- Holds the rubber buffer that ends a lifter's downward travel.
- Welded to the flat outer face of a column's side wall. Datum: the buffer's seat, square to the travel.
- Buffer: 20 mm across, 15 mm high, M6 stud 10 mm long. Its axis is 34.75 mm out from the wall, under the middle of the lifter's 12.7 mm plate.
- Below the seat the wall ends 54 mm down at the buffer's axis. That edge slopes: 30 mm to the outer side there is 68 mm of wall, 19 mm to the cutter's side only 45 mm.
- Load: 1.4 kN if the drive runs past its switch; 5.5 kN if all of its peak lands on this one.
- 240 a year, in a dusty shop.

This is a short cantilever that is hit rarely but must not bend, because the lifter's lowest point depends on it. I fold it from 6.35 mm S235: an angle is far stiffer than a flat tab and costs one bend after laser cutting.

The top leg is 49 mm wide and takes the buffer's stud in an M6 thread, about one diameter deep, so no nut is needed. The other leg goes down 53 mm. It is on the outer side because only there does the wall reach deep enough to weld its whole end; on the cutter's side there are 45 mm.

At 5.5 kN and 34.75 mm the weld sees 191 N m. The angle's section modulus is about 4,360 mm³, so that is 44 MPa if it only bends straight down. The bracket stands 78 mm out from the wall.

But the buffer's axis is 27 mm to the side of the leg's middle, so the same load would also twist a bare angle with 147 N m. Against twist the open section, 91 mm long when unrolled, has only 91 × 6.35² / 3 = 1,220 mm³: 120 MPa of shear, or 145 MPa with the leg's direct shear. That counts as 250 MPa in tension, and S235 yields at 235. At 1.4 kN it is 64 MPa and does no harm.

So a bare angle would start to yield if the whole peak landed on it. That is why there is a rib under the top leg's free edge, on the cutter's side: 6.35 mm plate, 30 mm deep and 78 mm long, welded to the leg and to the wall. It ends 36 mm below the seat, where there are 45 mm of wall. The buffer stands between two supports; the rib takes 3.5 kN of the 5.5 and, with half of the top leg to help it, sees about 65 MPa. Between the two the top leg bends with 3.5 kN × 15.8 mm = 55 N m. Even if only 39 of its 78 mm carry that, it sees about 210 MPa, still under 235.

CAD program (build123d, mm):

```python
"""Stop bracket.

X (a) runs toward the cutter, Y (b) up along the lifter's travel, Z out from the wall, whose face is Z = 0.
The origin is the column's, not the seat: the buffer's seat lies at Y = 358 and its axis at X = 428.
"""

import math
from collections import defaultdict, namedtuple
from build123d import *

T3, T5, T6, T10, T13, T16 = 3.04, 4.76, 6.35, 9.53, 12.7, 15.88  # plate in inch gauges
BEND_R = {T3: 4, T5: 6, T6: 8}
COARSE = {4: 0.7, 5: 0.8, 6: 1, 8: 1.25, 10: 1.5, 12: 1.75, 16: 2, 24: 3}
DRILL_POINT = 0.3  # height of a drill's point over its diameter
LEAN, ARM_LEAN = 25, 20
FOOT_SPAN = 850


def polar(centre, radius, angle):
    return centre[0] + radius * math.cos(math.radians(angle)), centre[1] + radius * math.sin(math.radians(angle))


def ab(y, z):
    """An upright point, on the column."""
    return polar(polar((0, 0), y, LEAN), z, 90 + LEAN)


def row(first, last, count):
    return [first + (last - first) * k / (count - 1) for k in range(count)]


def grid(centre, across, along):
    return [(centre[0] + i * across / 2, centre[1] + j * along / 2) for i in (-1, 1) for j in (-1, 1)]


def pair(centre, apart, angle):
    return [polar(centre, side * apart / 2, angle) for side in (-1, 1)]


ARM_GAP = 63.5
BEAM_TOP = 190
ARM_ROOT_Y = 105
FLANGE_BOLTS = grid((0, 0), 132, 60)


def on_arm(along, out):
    return polar(polar((ARM_ROOT_Y, BEAM_TOP), along, 90 + ARM_LEAN), out, 180 + ARM_LEAN)


PAD_BOLTS = grid((0, 0), 132, 52)
COLUMN_HALF, SIDE_T = 38, T13
COLUMN_GAP = 2 * (COLUMN_HALF - SIDE_T)
FRONT = 322
RISER = 474
STEP = 925
HEAD_TOP = 1198
WINCH = (589, 500)
ELEVATOR = (550, 721)
TRANSFER = (1196, 1077)
STOP_BRACKET, STOP_W = [(447, 358), (398, 358), (398, 305)], 78
STOP_RIB_H = 30  # under the top leg's free edge, so that the buffer doesn't twist the angle
BUFFER_A = 428
SLING_X = -128
ROLLER_L = 89
ROLLER_SEAT = COLUMN_HALF - SLING_X - ROLLER_L / 2
END_PLAY = 0.5
AXLE_L = ROLLER_SEAT + ROLLER_L + END_PLAY
CORE_D = 84
CORE_L = 85
SPIGOT_D = 60
SPIGOT_L = 2.5
REEL_DRUM = [(SPIGOT_D, SPIGOT_L), (CORE_D, SPIGOT_L + CORE_L), (SPIGOT_D, 2 * SPIGOT_L + CORE_L)]
DRUM_L = REEL_DRUM[-1][1]
CORE_FLAT = 27
CLAMP_SCREWS = pair((0, 0), 50, 0)
Shafting = namedtuple("Shafting", "d span_d outside engage gap pin key_w key_h key_t")  # keys to DIN 6885
HEAVY = Shafting(40, 38.1, 58, 32, 34, 12, 12, 8, 5)  # spans are inch bar
LIGHT = Shafting(25, 23.81, 42, 24, 26, 8, 8, 7, 4)  # the gap lets a span back out of its sleeve between standing stations
Shell = namedtuple("Shell", "outside screws seat")  # half of a split coupling: its screws' distance from the axis, and their heads' from the split
SHELLS, SHELL_SLIT, SHELL_SCREWS = {HEAVY: Shell(64, 24.5, 12), LIGHT: Shell(46, 17.5, 7)}, 1, 4
Unit = namedtuple("Unit", "bore ring width bolts bolt ear flange height reach")  # oval flange units to ISO 3228
UNIT_40 = Unit(40, 53, 100, 144, 12, 16, 14, 34, 44)
UNIT_25 = Unit(25, 37, 68, 99, 10, 14, 12, 26, 36)
BAR_T = 20.637
BLOCK_BOLTS = 76
CHAIN_P = 12.7
TEETH = 18
PITCH_R = CHAIN_P / 2 / math.sin(math.pi / TEETH)
LIFT_LINKS, TRANSFER_LINKS = 33, 52  # pitches between the wheels
LIFT_IDLER = polar(ELEVATOR, LIFT_LINKS * CHAIN_P, 90)
TRANSFER_IDLER = polar(TRANSFER, TRANSFER_LINKS * CHAIN_P, 180)
TAKEUP_SLOT_X = 62
TAKEUP_SLOTS = 26
JACK_H = 13
DOG_REACH = 38
DOG_SCREWS = 44
DOG_W = 64
LINK_LUG = 13.9
LIFT_DOG = (ELEVATOR[0] - PITCH_R, ELEVATOR[1] + 26.5 * CHAIN_P)
TRANSFER_DOG = (TRANSFER_IDLER[0] + 1.5 * CHAIN_P, TRANSFER[1] + PITCH_R)
RAIL_PITCH = 60
RUNNER_H = 30
SEAT_DEPTH = 1.6
RAIL_X = COLUMN_HALF - SEAT_DEPTH
SLIDE_X = RAIL_X + RUNNER_H
Rail = namedtuple("Rail", "start angle length runners")  # runners: how far along the blocks stand
LIFT_RAIL = Rail((385, 376), 90, 536, (299, 449))
TRANSFER_RAIL = Rail((RISER, 1150), 0, 730, (42, 120))
SEPARATOR_RAIL = Rail((670, 1150), 0, 400, (200, 350))
LIFT_DOWN, LIFT_UP, TRANSFER_TRAVEL, STROKE = 254, 35, 565, 150
LIFT_UNDER = 4
LIFTER_TOP = STEP + LIFT_DOWN - LIFT_UNDER
STOP_TIP = 1303
SEPARATOR_X = 104
SEPARATOR_FRONT = 495
SEPARATOR_LOW = 1044
SEPARATOR_TOP = 1187
SLOT_B = 1107
GROOVE_DEPTH = 3
YOKE_A = 748
YOKE_W = 47.625
YOKE_D = 38.1
YOKE_TOE = 16
YOKE_X = SEPARATOR_X + GROOVE_DEPTH - YOKE_W / 2
YOKE_SCREWS = pair((YOKE_A + YOKE_D / 2, SLOT_B), 18, 0)
RAM_B = 1067
RAM_H = 36
RAM_NOSE = 30
ROD_THREAD = 24
RAM_L = 105 + STROKE
FLOAT_L = 38
FLOAT_THREAD = 14
RAM_A = YOKE_A + YOKE_TOE + FLOAT_L + ROD_THREAD - FLOAT_THREAD + RAM_NOSE
RAM_FEET = grid((RAM_L / 2, 0), RAM_L + 56, 36)
STRIP_T = 8
STRIP_END = 28
SHORT_STRIP, RISER_STRIP, HEAD_STRIP, LIFTER_STRIP, STOP_STRIP = (143, 2), (272, 3), (615, 4), (325, 3), (100, 2)
Lining = namedtuple("Lining", "piece strip start angle")  # the strip runs from start at that angle, its face to the left
STEP_LININGS = [Lining("Short strip", SHORT_STRIP, (FRONT, STEP + STRIP_T - SHORT_STRIP[0]), 90), Lining("Short strip", SHORT_STRIP, (FRONT + 0.5, STEP), 0)]
HEAD_LININGS = [Lining("Riser strip", RISER_STRIP, (RISER, HEAD_TOP + STRIP_T - RISER_STRIP[0]), 90), Lining("Head strip", HEAD_STRIP, (RISER + 0.5, HEAD_TOP), 0)]
LIFTER_LININGS = [Lining("Lifter strip", LIFTER_STRIP, (FRONT, LIFTER_TOP + STRIP_T - LIFTER_STRIP[0]), 90), Lining("Short strip", SHORT_STRIP, (FRONT + 0.5, LIFTER_TOP), 0)]
STOP_LININGS = [Lining("Stop strip", STOP_STRIP, (RISER, STOP_TIP - STOP_STRIP[0]), 90)]
SEPARATOR_LININGS = [Lining("Short strip", SHORT_STRIP, (SEPARATOR_FRONT, SEPARATOR_LOW), 90)]
SENSOR_X = SEPARATOR_X + T10
STANDOFF_L = 75
Eye = namedtuple("Eye", "x a reach outline centre size screws")  # outline and centre: (out from x, b)
TOP_EYE = Eye(SENSOR_X, 586, 90, [(0, SEPARATOR_LOW), (24, SEPARATOR_LOW), (90, 1158), (90, 1186), (0, 1186)], (50, 1172), (80, 28), [(612, 1075), (612, 1140)])  # its tip ends at the separator's edge
STEP_EYE = Eye(COLUMN_HALF + STANDOFF_L, 504, 72, [(0, 964), (16, 964), (72, 1018), (50, 1018), (50, 1040), (0, 1040)], (31, 1029), (38, 22), [(531, 974), (531, 1002)])  # on the column, behind the riser
LIFT_PROBE, TRANSFER_PROBE = (426, 405), (490, 1155)
MINI_SCREWS = pair((3, 0), 20, 90)
BEAM, EARLY = 13, 15  # the beams run this high over the strips; the travel switches trip this far before the end
STEP_BEAM, HEAD_BEAM = (488, STEP + STRIP_T + BEAM), (1138, HEAD_TOP + STRIP_T + BEAM)
LIFT_END, TRANSFER_END = (509, LIFT_DOG[1] + DOG_W / 2 + LIFT_UP - EARLY), (TRANSFER_DOG[0] + DOG_W / 2 + TRANSFER_TRAVEL - EARLY, TRANSFER_DOG[1])
HOME_BRACKET = [(0, 968), (0, 1022), (-62, 1022), (-62, 1172)]  # (x from the column's side, b)
HOME_OUTLINE = [(580, 968), (615, 968), (615, 1050), (506, 1172), (475, 1172), (475, 1140), (580, 1040)]
HOME_SCREWS = [(597, 978), (597, 1000)]
LIMIT_FOOT = [(898, 162), (898, 270)]
JUNCTION = (525, 972)
VALVE = (700, 985)
CONNECTOR = (712, 650)
JUNCTION_EARS, VALVE_EARS, CONNECTOR_EARS = [(47, 28), (-28, -47)], [(-57, -12), (57, -12)], [(-65, 32), (65, 32)]
TRUNK_A = 368
SADDLES_B = (520, 690)
SADDLE_EAR = 22
STOP_BOX_AT = 930
STOP_BOX_EARS = [(-17, -40), (17, 40)]
X, Y, Z = Vector(1, 0, 0), Vector(0, 1, 0), Vector(0, 0, 1)
BASE = (Align.CENTER, Align.CENTER, Align.MIN)
CUT = Mode.SUBTRACT
Tap = namedtuple("Tap", "at along d depth blind pitch")


def tap(at, along, d, depth, blind=False, pitch=None):
    return Tap(Vector(at), along, d, depth, blind, pitch or COARSE[d])


def through(points, d, t, pitch=None):
    """Tapped holes through a plate of thickness t."""
    return [tap((*p, t), -Z, d, t, pitch=pitch) for p in points]


def rail_holes(rail):
    count = int((rail.length - 40) // RAIL_PITCH) + 1
    end = (rail.length - (count - 1) * RAIL_PITCH) / 2
    return row(end, rail.length - end, count)


def rail_points(rail):
    return [polar(rail.start, along, rail.angle) for along in rail_holes(rail)]


def strip_holes(strip):
    return row(STRIP_END, strip[0] - STRIP_END, strip[1])


def lining_taps(linings, z, wall=None):
    """M5 holes under wear strips: through a web of that wall, or blind in a plate's edge."""
    return [tap((*polar(one.start, along, one.angle), z), Vector(polar((0, 0), 1, one.angle - 90)), 5, wall or 11, not wall) for one in linings for along in strip_holes(one.strip)]


def takeup_points(idler, angle):
    return pair(polar(idler, -TAKEUP_SLOT_X, angle), TAKEUP_SLOTS, angle + 90)


def dog_points(pins, angle):
    return pair(polar(pins, -DOG_REACH, angle), DOG_SCREWS, angle + 90)


def mini_points(centre, angle):
    return [polar(polar(centre, u, angle), v, angle + 90) for u, v in MINI_SCREWS]


def coupling_length(line):
    return 2 * line.engage + line.gap


def shell_screws(line):
    return [(k + 0.5) * coupling_length(line) / SHELL_SCREWS for k in range(SHELL_SCREWS)]


WINCH_BOLTS = pair(WINCH, UNIT_40.bolts, 90 + LEAN)
BOX_EARS = [(c[0] + u, c[1] - v) for c, ears in ((JUNCTION, JUNCTION_EARS), (VALVE, VALVE_EARS), (CONNECTOR, CONNECTOR_EARS)) for u, v in ears]
TAPS = {
    "Arm sole": through([(0, 0)], 24, T16),
    "Arm web": [tap((*on_arm(STOP_BOX_AT + v, 0), ARM_GAP / 2 + u), Vector(polar((0, 0), 1, 180 + ARM_LEAN)), 5, T5) for u, v in STOP_BOX_EARS],
    "Column sole": through([(0, FOOT_SPAN)], 24, T16),
    "Column flange": through(FLANGE_BOLTS, 12, T16),
    "Lifter side": [
        *through(WINCH_BOLTS, 12, SIDE_T),
        *through([LIFT_PROBE], 12, SIDE_T, pitch=1),
        *through([*pair(TRANSFER, UNIT_25.bolts, 90), *(ab(*p) for p in LIMIT_FOOT)], 10, SIDE_T),
        *through(pair(ELEVATOR, BLOCK_BOLTS, 90) + takeup_points(LIFT_IDLER, 90), 8, SIDE_T),
        *through([(RAM_A + u, RAM_B + v) for u, v in RAM_FEET], 8, SIDE_T),
        *through(rail_points(LIFT_RAIL) + rail_points(SEPARATOR_RAIL) + STEP_EYE.screws, 5, SIDE_T),
        *through([p for centre in (STEP_BEAM, HEAD_BEAM, LIFT_END) for p in mini_points(centre, 0)], 4, SIDE_T),
    ],
    "Reel side": [
        *through(WINCH_BOLTS, 12, SIDE_T),
        *through(pair(ELEVATOR, UNIT_25.bolts, 90), 10, SIDE_T),
        *through(pair(TRANSFER, BLOCK_BOLTS, 90 + LEAN) + takeup_points(TRANSFER_IDLER, 180), 8, SIDE_T),
        *through(rail_points(TRANSFER_RAIL) + HOME_SCREWS + BOX_EARS + [(TRUNK_A - SADDLE_EAR, b) for b in SADDLES_B], 5, SIDE_T),
        *through(mini_points(TRANSFER_END, -90), 4, SIDE_T),
    ],
    "Step web": lining_taps(STEP_LININGS, COLUMN_GAP / 2, T5),
    "Head web": lining_taps(HEAD_LININGS, COLUMN_GAP / 2, T5),
    "Stop bracket": [tap((BUFFER_A, STOP_BRACKET[0][1], SLIDE_X - COLUMN_HALF + T13 / 2), -Y, 6, T6)],
    "Jack lug": through([(0, JACK_H)], 8, T10),
    "Buffer lug": through([(0, JACK_H)], 6, T13),
    "Drive dog": through([(-LINK_LUG, 0)], 4, T6),
    "Roller axle": [tap((0, 0, AXLE_L), -Z, 10, 19, True)],
    "Reel drum": [tap((CORE_D / 2, 0, DRUM_L / 2), -X, 6, (CORE_D - HEAVY.d) / 2), *(tap((0, CORE_FLAT, DRUM_L / 2 + z), -Y, 6, CORE_FLAT - HEAVY.d / 2 + 1) for z, _ in CLAMP_SCREWS)],
    **{name: [tap((SHELL_SLIT / 2, -SHELLS[line].screws, z), X, 6, SHELLS[line].screws + 1) for z in shell_screws(line)] for name, line in (("Large shell", HEAVY), ("Small shell", LIGHT))},
    "Take-up block": through([(0, 0)], 16, BAR_T),
    "Lifter plate": lining_taps(LIFTER_LININGS, T13 / 2) + through(dog_points(LIFT_DOG, 0), 8, T13),
    "Transfer carriage": lining_taps(STOP_LININGS, T13 / 2) + through(dog_points(TRANSFER_DOG, -90), 8, T13),
    "Separator plate": lining_taps(SEPARATOR_LININGS, T10 / 2) + through(TOP_EYE.screws, 5, T10),
    "Separator yoke": [
        tap((COLUMN_HALF + RAM_H - YOKE_X, -YOKE_D / 2, RAM_B - SEPARATOR_LOW), Y, 12, YOKE_TOE, pitch=1.25),
        *(tap((YOKE_W / 2, a - YOKE_A - YOKE_D / 2, b - SEPARATOR_LOW), -X, 8, 20, True) for a, b in YOKE_SCREWS),
    ],
    "Home bracket": [tap((HOME_BRACKET[-1][0], TRANSFER_PROBE[1], HOME_OUTLINE[1][0] - TRANSFER_PROBE[0]), -X, 12, T6, pitch=1)],
    "Tie pad": through(PAD_BOLTS, 10, T13),
    "Stand pad": through([(0, 0)], 16, T13),
    **{name: [tap((0, out, SEPARATOR_TOP - b), X, 4, T5) for out, b in pair(eye.centre, eye.size[0] - 16, 0)] for name, eye in (("Top sensor bracket", TOP_EYE), ("Step sensor bracket", STEP_EYE))},
}


def outline(points, radius=0, radii=None):
    """A polygon with rounded corners; radii gives single corners a radius of their own."""
    turn = sum(p[0] * q[1] - q[0] * p[1] for p, q in zip(points, [*points[1:], points[0]]))
    with BuildSketch() as sketch:
        Polygon(*(points if turn > 0 else points[::-1]), align=None)
        for k, point in enumerate(points):
            if r := (radii or {}).get(k, radius):
                fillet(sketch.vertices().sort_by_distance((*point, 0))[0], r)
    return sketch.sketch


def bent(line, t):
    """The section of sheet that is bent along a line; the metal lies to the line's left."""
    ways = [(Vector(q) - Vector(p)).normalized() for p, q in zip(line, line[1:])]
    far, radii = [], {}
    for k, point in enumerate(line):
        before, after = ways[max(k - 1, 0)], ways[min(k, len(ways) - 1)]
        far.append(tuple(Vector(point) + Z.cross(before + after) * t / (1 + before.dot(after)))[:2])
        if 0 < k < len(ways):
            left = before.cross(after).Z > 0
            radii[k], radii[2 * len(line) - 1 - k] = BEND_R[t] + t * left, BEND_R[t] + t * (not left)
    return outline([*line, *far[::-1]], radii=radii)


def at(origin, z=Z, x=None):
    """A place whose own Z and X point as given."""
    return Location(Plane(origin, x_dir=x, z_dir=z))


def tapped(piece):
    """Cuts a piece's tapped holes; a blind one runs on as its core hole, with the drill's point."""
    kinds = defaultdict(list)
    for one in TAPS[piece]:
        kinds[one[2:]].append(at(one.at, one.along))
    for (d, depth, blind, pitch), mouths in kinds.items():
        with Locations(*mouths):
            Cylinder(d / 2, depth, align=BASE, mode=CUT)
            if blind:
                Cylinder((d - pitch) / 2, depth + 3 * pitch, align=BASE, mode=CUT)
                with Locations((0, 0, depth + 3 * pitch)):
                    Cone((d - pitch) / 2, 0, DRILL_POINT * (d - pitch), align=BASE, mode=CUT)


with BuildPart() as bracket:
    extrude(bent(STOP_BRACKET, T6), STOP_W)
    free_edge, seat = STOP_BRACKET[0]
    with Locations((free_edge - T6, seat - T6 - STOP_RIB_H, 0)):
        Box(T6, STOP_RIB_H, STOP_W, align=Align.MIN)  # rib, welded to the leg and to the wall
    tapped("Stop bracket")

result = bracket.part
```
